- Joins a small wiper's driven root to its blade, and presses the blade on a camera window with 1 to 2 N.
- Datum: shaft axis and glass surface, mm.
- Root: top face 10 above the glass, 28 long, 7 wide at its end, with M2.5 threads at 13 and 22.
- Blade: its saddle, which rocks so that the blade lies flat, is 7.5 above the glass, with one M2.5 thread at 68. Cheeks 6.2 apart flank the saddle.
- The shaft swings 100 degrees to and fro and gives 0.3 Nm.
- Always wet outdoors. 150 a year.

One strip can be both arm and spring. I cut it by laser from hard 301 stainless, which doesn't rust and stays elastic, 6 wide to fit between the saddle's cheeks and 0.4 thick.

Two bends of 2 mm radius take it from the root, 10 above the glass, down to the saddle at 7.5. In making, the bend at the root goes 8 degrees further than drawn. It bends from the outer root screw's head, 44 mm from the blade's screw: 3 × 193,000 × 0.032 × 38 × tan 8° / 44³ = 1.2 N. At that screw's hole, 3.3 mm of metal gives 1.2 × 46 / 0.088 = 630 MPa, which hard 301 bears.

Edgewise the strip is (6/0.4)² = 225 times as stiff, so it swings the blade without lag. Two screws hold it straight on the root, and one holds the blade. The edges are broken by 0.1.

CAD program (build123d, mm):

```python
"""Wiper leaf. z = 0 is on the glass."""

import math
from build123d import *

WIPER_LIFT = 3
WIPER_ROOT = (28, 7)
WIPER_REACH = 68
WIPER_SADDLE = 7.5
WIPER_LEAF = (6, 0.4)
LEAF_SCREWS = [(-13, 0), (-22, 0)]
STAND = (Align.CENTER, Align.CENTER, Align.MIN)
CUT = Mode.SUBTRACT


def outline(points, inset=0):
    """A face through corners (x, y) or (x, y, radius), drawn in by inset."""
    sense = math.copysign(1, sum(a[0] * b[1] - a[1] * b[0] for a, b in zip(points, points[1:] + points[:1])))
    corners = []
    for a, b, c in zip(points[-1:] + points[:-1], points, points[1:] + points[:1]):
        u, v = ((Vector(q[:2]) - Vector(p[:2])).normalized() for p, q in ((a, b), (b, c)))
        shift = Vector(-u.Y - v.Y, u.X + v.X) * (sense * inset / (1 + u.dot(v)))
        corners.append((Vector(b[:2]) + shift, b[2] - inset * sense * math.copysign(1, u.cross(v).Z) if len(b) > 2 else 0))
    face = Face(Wire.make_polygon([p for p, _ in corners]))
    for point, radius in corners:
        if radius > 0:
            face = face.fillet_2d(radius, [face.vertices().sort_by_distance(point)[0]])
    return face if face.normal_at().Z > 0 else -face


def folded(line, t, r=None):
    """The section of a sheet that lies to the left of the line, with bends of inner radius r."""
    ways = [(Vector(b) - Vector(a)).normalized() for a, b in zip(line, line[1:])]
    near, far, r = [], [], r or t
    for point, u, v in zip(line, ways[:1] + ways, ways + ways[-1:]):
        other, bend = Vector(point) + Vector(-u.Y - v.Y, u.X + v.X) * (t / (1 + u.dot(v))), u.cross(v).Z
        near.append((*point, (r + t * (bend > 0)) * (abs(bend) > 1e-6)))
        far.append((other.X, other.Y, (r + t * (bend < 0)) * (abs(bend) > 1e-6)))
    return outline(near + far[::-1])


def level(z, up=1):
    return Plane((0, 0, z), (up, 0, 0), (0, 0, up))


def on(plane, spots=((0, 0),)):
    return [Location(plane) * Pos(*spot) for spot in spots]


def prism(sketch, z0, z1, plane=Plane.XY, mode=Mode.ADD):
    return extrude(plane.offset(z0) * sketch, amount=z1 - z0, dir=plane.z_dir, mode=mode)


def rod(d, z0, z1, plane=Plane.XY, spots=((0, 0),), mode=Mode.ADD):
    with Locations(*on(plane.offset(z0), spots)):
        Cylinder(d / 2, z1 - z0, align=STAND, mode=mode)


def drill(plane, spots, d, depth):
    rod(d, -depth, 0, plane, spots, CUT)


def short_edges(part, length):
    return [e for e in part.edges().filter_by(GeomType.LINE) if abs(e.length - length) < 1e-3]


def break_rim(sheet, t, size):
    """Both edges of a sheet's outline and openings, but not of its round holes; a size of 0 leaves them as cut."""
    across = set(short_edges(sheet, t))
    cuts = [edges for edges in (f.outer_wire().edges() for f in sheet.faces()) if across & set(edges) and not any(e.is_closed for e in edges)]
    if size:
        chamfer([e for edges in cuts for e in edges if e not in across], size)


broken = WIPER_LEAF[1] / 4

(w, t), top = WIPER_LEAF, WIPER_LIFT + WIPER_ROOT[1]
line = [(-WIPER_REACH - 6, WIPER_SADDLE), (7 - WIPER_REACH, WIPER_SADDLE), (-WIPER_ROOT[0] - 2, top), (LEAF_SCREWS[0][0] + 4, top)]
with BuildPart() as leaf:
    prism(folded(line, t, 5 * t), -w / 2, w / 2, Plane.XZ)
    break_rim(leaf, t, broken)
    drill(level(top + t), [*LEAF_SCREWS, (-WIPER_REACH, 0)], 2.7, top)

result = leaf.part
```
